Fitters working under a ceiling robot reach its 1 kW shoulder motors by taking off this bottom cover. Distances run along the shoulder axis from the arm's mid-plane. At 85 mm stands the leg's flat face, a half round of 83 mm radius about the axis, with M4 threads 75 mm to either side and 19 mm below the axis. The upper cover stays in place and ends on a plane 11 mm below the axis. It has five M4 threads facing down: at 137 mm, 64.5 mm to either side; at 301 mm, 54.5 mm to either side; and at 408 mm, on the axis. Between them the motor, 80 mm square, runs from 136 to 304 mm and gives off heat. The cover should grow smoothly out of the leg. Dry indoor use, to IP40: no wire of 1 mm may enter. 600 pieces a year.

ABS, moulded with a 3 mm wall, suits a cover that is handled often and made 600 times a year.

The shell starts at the leg's half round and flares out to its full depth, 168 mm below the axis. The crease between flare and body is rounded 1.6 mm inside and 4.6 mm outside, which keeps the wall even and lets the plastic flow.

The seam screws go in from below. Each sits at the top of a flute of 7 mm radius, open to the outside, so a long key reaches it and only 3 mm of plastic lies under the head. Short M4 × 8 screws are then enough.

Three chevron vents on each side let air reach the motor. They lie across the draw, so each side needs a slide, and the leg flange needs another. At their bend they are nearly 7 mm wide, which alone would keep fingers out but not the 1 mm wire of IP40. So a stainless steel mesh with 0.8 mm openings lies behind them, one piece of 120 × 105 mm a side, bonded to the inside of the wall round every vent with acrylic adhesive. Its 0.25 mm wires leave 58% of each vent open to the air.

The part in CadQuery (millimetres):

```python
"""Lower pod shell."""

import math
import cadquery as cq

CLEAR = {3: 3.4, 4: 4.5, 5: 5.5, 6: 6.6, 10: 11}
CAST_DRAFT = 1
LEG_R = 83
LEG_FACE = 85
SEAM_Z, POD_WALL, POD_DRAFT, POD_FILLET = -11, 3, 1.5, 1.6
LOWER_ROWS = [(85, 70, 152, 2.1), (160, 70, 157, 2.1), (240, 67, 155, 2.1), (265, 65, 142, 2.1), (295, 61, 124, 2.1), (330, 53, 102, 2.1), (365, 42, 78, 2.1), (414, 32, 55, 2.1)]  # x, half width, height, fullness
POD_NOSE, POD_NOSE_POWER = 23, 2.3  # the cap that closes the last row
THROAT = [(LEG_FACE, LEG_R), (98, 90), (112, 102), (127, 123), (138, 147), (150, 168)]  # x, radius: the lower shell swells out of the leg
POD_FLANGE_T = 5
POD_SCREW_Y, LOWER_SCREW_Z = 75, -19
SEAM_SCREWS = [(137, -64.5), (137, 64.5), (301, -54.5), (301, 54.5), (408, 0)]
GROOVE_R, GROOVE_FLOOR = 7, 3
VENT = [(171, -29), (157.5, -43), (183.3, -117.5), (186, -117), (165, -44), (172.5, -30.5)]  # x, z of the first chevron
VENT_PITCH, VENTS, VENT_ROOT = 38.5, 3, 28  # a steel mesh with 0.8 openings is bonded behind the vents
SLOPE = math.tan(math.radians(CAST_DRAFT))


def section(x, half, high, n, lean):
    """Half an outline across x, from seam to seam. n: 2 is an ellipse, 5 nearly square. It leans in from the seam, for draft."""
    lean = min(lean * abs(high), 0.6 * half)
    turns = [k * math.pi / 400 for k in range(401)]
    rise = [abs(math.sin(t)) ** (2 / n) if 0 < k < 400 else 0 for k, t in enumerate(turns)]
    fine = [cq.Vector(x, (half - lean * r) * math.copysign(abs(math.cos(t)) ** (2 / n), math.cos(t)), high * r) for t, r in zip(turns, rise)]
    run = [0]
    for a, b in zip(fine, fine[1:]):
        run.append(run[-1] + (b - a).Length)
    points = [fine[0]]
    for k in range(1, 20):
        s = run[-1] * k / 20
        i = sum(r <= s for r in run) - 1
        points.append(fine[i] + (fine[i + 1] - fine[i]) * ((s - run[i]) / (run[i + 1] - run[i])))
    points.append(fine[-1])
    ways = [cq.Vector(0, -lean, way * high).normalized() * (run[-1] / 20) for way in (1, -1)]
    curve = cq.Edge.makeSpline(points, tangents=ways, parameters=list(range(21)), scale=False)
    return cq.Wire.assembleEdges([curve, cq.Edge.makeLine(fine[-1], fine[0])])


def even(rows, count=36):
    """Rows at even steps, on curves that pass through the given ones and never overshoot them."""
    steps = [math.hypot(b[0] - a[0], max(abs(v - u) for u, v in zip(a[1:3], b[1:3]))) for a, b in zip(rows, rows[1:])]
    rates = [[(v - u) / h for u, v in zip(a, b)] for a, b, h in zip(rows, rows[1:], steps)]
    slopes = [rates[0], *([2 * p * q / (p + q) if p * q > 0 else 0 for p, q in zip(a, b)] for a, b in zip(rates, rates[1:])), rates[-1]]
    out = []
    for i in range(count):
        s, k = i * sum(steps) / (count - 1), 0
        while k < len(steps) - 1 and s > steps[k]:
            s, k = s - steps[k], k + 1
        t, h = s / steps[k], steps[k]
        out.append([(1 + 2 * t) * (1 - t) ** 2 * a + t * (1 - t) ** 2 * h * p + t * t * (3 - 2 * t) * b + t * t * (t - 1) * h * q for a, b, p, q in zip(rows[k], rows[k + 1], slopes[k], slopes[k + 1])])
    return out


def pod_body(wall=0):
    """The solid shape of the lower shell; with wall, the room inside it, which reaches 1 past the seam and the root."""
    rows, past = LOWER_ROWS, bool(wall)
    near = [(rows[max(k - 1, 0)], rows[min(k + 1, len(rows) - 1)]) for k in range(len(rows))]
    rows = [(r[0], *(r[i] - wall * math.hypot(1, (b[i] - a[i]) / (b[0] - a[0])) + past * (i == 2) for i in (1, 2)), r[3]) for r, (a, b) in zip(rows, near)]
    x, half, high, n = rows[-1]
    dome = [(x - wall - (POD_NOSE - wall) * f**POD_NOSE_POWER, half * f, high * f, n) for f in (1, 0.9, 0.8, 0.7, 0.6, 0.5, 0.4, 0.3, 0.2, 0.12)]
    rows = even([(rows[0][0] - past, *rows[0][1:]), *rows[1:-1], *dome])
    near = [(rows[max(k - 1, 0)], rows[min(k + 1, len(rows) - 1)]) for k in range(len(rows))]
    leans = [math.tan(math.radians(POD_DRAFT)) * min(math.hypot(1, (b[1] - a[1]) / (b[0] - a[0])), 4) for a, b in near]
    body = cq.Solid.makeLoft([section(x, half, -high, n, lean) for (x, half, high, n), lean in zip(rows, leans)])
    return cq.Workplane(obj=body.moved(cq.Location((0, 0, SEAM_Z + past))))


def throat(wall=0):
    """The flare by which the lower shell grows out of the leg's half round."""
    curve = [(x + 0.5 * wall, r - wall) for x, r in [(LEG_FACE - 12, LEG_R - 2), *THROAT]]
    far = LOWER_ROWS[-1][0] + 10
    return (
        cq.Workplane("XZ")
        .moveTo(*curve[0])
        .spline(curve[1:], includeCurrent=True)
        .lineTo(far, curve[-1][1])
        .lineTo(far, 0)
        .lineTo(curve[0][0], 0)
        .close()
        .revolve(360, (0, 0, 0), (1, 0, 0))
    )


def pod_flange():
    """The rim that screws to the leg, as a full plate."""
    face = LEG_FACE + POD_FLANGE_T - 0.01
    low = SEAM_Z - LEG_R
    disc = cq.Workplane("YZ", origin=(LEG_FACE - 1, 0, 0)).circle(LEG_R - 0.5).extrude(POD_FLANGE_T + 2)
    return (
        cq.Workplane("XZ")
        .polyline([(LEG_FACE, SEAM_Z), (face, SEAM_Z), (face - 0.7 * SLOPE * LEG_R, low), (LEG_FACE, low)])
        .close()
        .extrude(LEG_R, both=True)
        .intersect(disc)
    )


def pod_screw_holes():
    return (
        cq.Workplane("YZ", origin=(LEG_FACE - 1, 0, 0))
        .pushPoints([(s * POD_SCREW_Y, LOWER_SCREW_Z) for s in (-1, 1)])
        .circle(CLEAR[4] / 2)
        .extrude(POD_FLANGE_T + 1)
    )


def grooves(wall=0):
    """The flutes in which the seam screws sit, open to the outside; with wall, the ribs that they make inside."""
    r, floor = GROOVE_R + wall, SEAM_Z - GROOVE_FLOOR * (not wall)
    return (
        cq.Workplane("XY", origin=(0, 0, floor))
        .pushPoints([(x, y + math.copysign(r, y)) for x, y in SEAM_SCREWS if y])
        .slot2D(4 * r, 2 * r, 90)
        .pushPoints([(x + r, y) for x, y in SEAM_SCREWS if not y])
        .slot2D(4 * r, 2 * r)
        .extrude(-130, taper=-0.6)
    )


def vents(side):
    """The three chevrons of one side, as the blades that form them."""
    blades = cq.Workplane("XZ", origin=(0, side * VENT_ROOT, 0))
    for k in range(VENTS):
        blades = blades.polyline([(x + k * VENT_PITCH, z) for x, z in VENT]).close()
    return blades.extrude(-side * (LEG_R - VENT_ROOT))


def lower_body(wall=0):
    """The lower shell's body, flared from the leg, with the crease between the two rounded at an even wall."""
    return pod_body(wall).intersect(throat(wall)).edges("<Z").fillet(POD_FILLET + POD_WALL - wall)


def shell_outside():
    face = LEG_FACE + POD_FLANGE_T
    root = cq.selectors.BoxSelector((face - 2, -72, -42), (face + 1, 72, -13))
    return (
        lower_body()
        .union(pod_flange())
        .edges(root)
        .fillet(POD_FILLET)  # the flange's root
        .cut(grooves())
    )


def shell_room():
    return lower_body(POD_WALL).cut(grooves(POD_WALL - 0.5))


seam_holes = (
    cq.Workplane("XY", origin=(0, 0, SEAM_Z))
    .pushPoints(SEAM_SCREWS)
    .circle(CLEAR[4] / 2)
    .extrude(-(GROOVE_FLOOR + 1))
)

result = (
    shell_outside()
    .cut(shell_room())
    .cut(vents(1))
    .cut(vents(-1))
    .cut(seam_holes)
    .cut(pod_screw_holes())
)
```
